A robot's wrist cap has a status light inside that people must see from all four sides. Each side has a notch in the cap's rim, and this part fills it.

From the rim's plane upward, the notch is 55.5 mm wide at the rim and 53.1 mm wide at its top, 9 mm up, with 2 mm corners there. Its two sides run parallel to the direction of view. The cap's outside has a radius of 52 mm at the rim and 51.6 mm at the notch's top; its wall is 2.5 mm. The outside has to be flush, so that nothing catches a sleeve.

The lamps sit on a board behind it. Splashes and cleaning cloths reach the outside. Under the rim lies a foam gasket, squeezed to 1 mm, that seals the cap to the wrist. With four in each robot we need 6,000 a year.

It has to pass light and stand knocks at a wrist, so the material is polycarbonate, injection moulded: the curved, tapered shape comes out finished, and 6,000 a year pay for a small mould.

The window is a slice of a ring. Its outside follows the cap, 52 mm in radius at the rim and leaning in toward the top. It is 2.5 mm thick at the rim, like the cap's wall, and thins to about 2 mm at the top, which gives draft on both curved faces.

Its outline is the notch less 0.05 mm at the sides and top. As the notch narrows upward, the window goes in from the rim and centres itself sideways. Nothing in the notch stops it inward or outward, so while the glue sets it must be pressed from inside against a nest with the shape of the cap's outside, which keeps it flush. The small gap takes the glue that holds it and seals its sides and top. Its lower edge lies level with the rim and presses on the gasket.

CAD program (build123d, mm):

```python
"""Light window."""

import math
from build123d import *

SKIN = 2.5  # moulded covers
ROLL_R = 52
WINDOW_ARC = 64
WINDOW_HEIGHT = 9


def outline(points, plane=Plane.XY):
    """A closed sketch; a point's third number rounds that corner."""
    with BuildSketch(plane) as sketch:
        with BuildLine():
            Polyline([p[:2] for p in points], close=True)
        make_face()
        for x, y, radius in (p for p in points if len(p) == 3):
            fillet(sketch.vertices().sort_by_distance((x, y, 0))[0], radius)
    return sketch.sketch


def window_gap(play=0.0):
    """A notch in the cap's rim, about the x axis."""
    half = ROLL_R * math.sin(math.radians(WINDOW_ARC / 2)) - play
    with BuildPart() as part:
        extrude(outline([(-half - 0.3, -1), (half + 0.3, -1), (half - 1, WINDOW_HEIGHT - play, 2), (1 - half, WINDOW_HEIGHT - play, 2)], Plane.YZ.offset(40)), 20, (1, 0, 0))
    return part.solid()


with BuildPart() as part:
    revolve(outline([(ROLL_R - SKIN, 0), (ROLL_R, 0), (ROLL_R - 0.4, 10), (ROLL_R - SKIN + 0.2, 10)], Plane.XZ.rotated((0, 0, 180))), Axis.Z)
    add(window_gap(0.05), mode=Mode.INTERSECT)

result = part.part
```
